A 1.5 kg battery pack is strapped under the flat belly of a quadcopter and must not creep forward or back. Design a grip pad for the belly ahead of the strap.

Datum: craft centre, x across, nose towards -y, mm. The pack is up to 80 wide. The strap covers y -11 to 11, and flush screw heads that must stay reachable end at y -19 behind the pad and y -78.8 ahead of it. Rails stand outside x ±50.5. The plate's edge narrows to x ±39.5 near y -72.

Air slots within 11 mm of (0, -50) must stay open. Four screws are reached through holes at (±27, -71) and (±15.5, -73), seldom used, so the pad may cover them if it can be lifted there. Wet grass, sun; 300 a year.

Rubber gives the grip, and EPDM stands sun and water. The pad is cut from 1.5 mm self-adhesive sheet, so it needs no fixings under the pack, and its front can be peeled back to reach the four covered screws.

It is 93 mm wide, more than the widest pack, and runs from y -77 to y -27. That leaves the screw heads free at both ends and 4 mm to each rail. At the front it steps in to 77 mm, following the plate's narrower part, so no rubber overhangs the edge where it could catch and peel.

A 25 mm hole at (0, -50) clears the air slots by more than 1 mm all round. The corners are rounded, because a sharp corner of a stuck sheet lifts first.

CAD program (build123d, mm):

```python
"""Battery pad."""

from functools import cache
from build123d import *

VENT_AT = 50
PAD_OUTLINE, PAD_T, PAD_HOLE = ((38.5, -77, 1), (38.5, -70, 5), (46.5, -61.5, 5), (46.5, -27, 1)), 1.5, 25


def both(points):
    """A left half of an outline, closed by its mirror image."""
    return [*points, *((-p[0], *p[1:]) for p in reversed(points) if p[0])]


def outline(corners):
    """A face from corners (x, y) or (x, y, radius)."""
    area = sum(a[0] * b[1] - a[1] * b[0] for a, b in zip(corners, [*corners[1:], corners[0]]))
    with BuildSketch(mode=Mode.PRIVATE) as face:
        Polygon(*[c[:2] for c in (corners if area > 0 else corners[::-1])], align=None)
        for x, y, *radius in corners:
            if radius and radius[0]:
                fillet(face.vertices().sort_by_distance((x, y, 0))[0], radius[0])
    return face.sketch


@cache
def make_battery_pad():
    with BuildPart() as pad:
        with BuildSketch():
            add(outline(both(PAD_OUTLINE)))
            with Locations((0, -VENT_AT)):
                Circle(PAD_HOLE / 2, mode=Mode.SUBTRACT)
        extrude(amount=PAD_T)
    return pad.part


result = make_battery_pad()
```
